- The hinge shaft of a robot's wrist: it joins a bevel wheel to the mount that carries the needle rail, and lets a flat cable through.
- Datum: the hinge axis; depths from the needle's plane.
- Mount: 7 mm hole from depth 39.1 to 43.9. In front of it, from 38.5, a 10 mm round seat with a flat 3.73 mm from the axis.
- Two bearings, 6 × 10 × 3 mm, starting at 44.1 and 53.3.
- Bevel wheel with a shim on each side, chosen from 0.1 to 0.3 mm to set the backlash; with 0.2 mm shims its hub lies from 56.5 to 58.8. Its 6 mm bore has a flat 2.61 mm from the axis, on the same side as the mount's.
- The wheel must come off from the back; a lid lies at 61.2.
- Cable liner: 3.2 mm outside.
- Torque up to 0.5 N m; a knock of 20 N across the axis at depth 0.
- Yearly need: 1,000.

Bearing fits and a through bore on one axis call for turning; 303 stainless machines freely.

The bore is 3.3 mm for the liner. The journal is 5.98 mm, an easy fit in the bearings that allows bonding under preload. Counted as a 5.2 mm tube where its flat is cut, it sees 500 × 2.6 / 60 = 22 MPa in shear. The knock bends it at the front bearing with 20 × 45.6 / 19 = 48 MPa.

At depth 44.1 the shaft steps up to 7 mm and gives the front bearing's inner ring a shoulder. The 7.02 mm part is a light press in the mount's hole. An 8.4 mm head, 0.6 mm thick, sinks into the seat, and its flat at 3.7 mm sets the angle. Flat and a bond along the hole carry the torque.

A second flat at 2.6 mm turns the wheel. Behind it a groove, 5.7 mm across and 0.8 mm wide, takes a circlip, so the wheel can be removed. The shaft ends at 60.3, 0.9 mm under the lid.

The wheel's flat begins at 56.3, the back bearing's rear face. The hub starts at 56.5 over a 0.2 mm shim, but at 56.4 over the thinnest, 0.1 mm. With a flat from 56.5 its bore would strike the round shaft 0.1 mm short of that, and the backlash couldn't be closed up.

The part in CadQuery (millimetres):

```python
"""Wrist shaft."""

import cadquery as cq

MOUNT_SPLIT = 38.5
SHIM = (7.5, 6.05, 0.2)  # one each side of the wheel, chosen from 0.1 to 0.3 to set the backlash
WRIST_BEARING = (6, 10, 3)
WRIST_BEARING_Z = (44.1, 53.3)
WHEEL_HUB_Z = WRIST_BEARING_Z[1] + WRIST_BEARING[2] + SHIM[2]
WRIST_SEAT_D, WRIST_BORE, WRIST_FLAT, WRIST_CLIP_Z, WRIST_SHAFT_END = 7, 3.3, 2.6, 59, 60.3


def flat(x, start, end):
    """The material to cut away beyond x, from start to end."""
    return cq.Workplane("XY", origin=(x, -5, start)).box(5 - x, 10, end - start, centered=False)


HEAD_D, HEAD_T, HEAD_FLAT, WRIST_JOURNAL = 8.4, 0.6, 3.7, WRIST_BEARING[0] - 0.02
WRIST_OUTSIDE = [
    (HEAD_D / 2, MOUNT_SPLIT),
    (HEAD_D / 2, MOUNT_SPLIT + HEAD_T),
    (WRIST_SEAT_D / 2 + 0.01, MOUNT_SPLIT + HEAD_T),
    (WRIST_SEAT_D / 2 + 0.01, WRIST_BEARING_Z[0] - 0.15),
    (WRIST_SEAT_D / 2 - 0.14, WRIST_BEARING_Z[0]),
    (WRIST_JOURNAL / 2, WRIST_BEARING_Z[0]),
    (WRIST_JOURNAL / 2, WRIST_SHAFT_END - 0.1),
    (WRIST_JOURNAL / 2 - 0.1, WRIST_SHAFT_END),
]
CLIP_GROOVE = (5.7, 0.8)  # DIN 471

shaft = (
    cq.Workplane("XZ")
    .polyline(WRIST_OUTSIDE + [(WRIST_BORE / 2, WRIST_SHAFT_END), (WRIST_BORE / 2, MOUNT_SPLIT)])
    .close()
    .revolve(360, (0, 0), (0, 1))
)
clip_groove = (
    cq.Workplane("XY", origin=(0, 0, WRIST_CLIP_Z))
    .circle(WRIST_SEAT_D / 2)
    .circle(CLIP_GROOVE[0] / 2)
    .extrude(CLIP_GROOVE[1])
)

result = (
    shaft.cut(clip_groove)
    .cut(flat(WRIST_FLAT, WHEEL_HUB_Z - SHIM[2], WRIST_SHAFT_END))  # from the bearing's rear face, so the wheel can sit on the thinnest shim
    .cut(flat(HEAD_FLAT, MOUNT_SPLIT, MOUNT_SPLIT + HEAD_T))
)
```
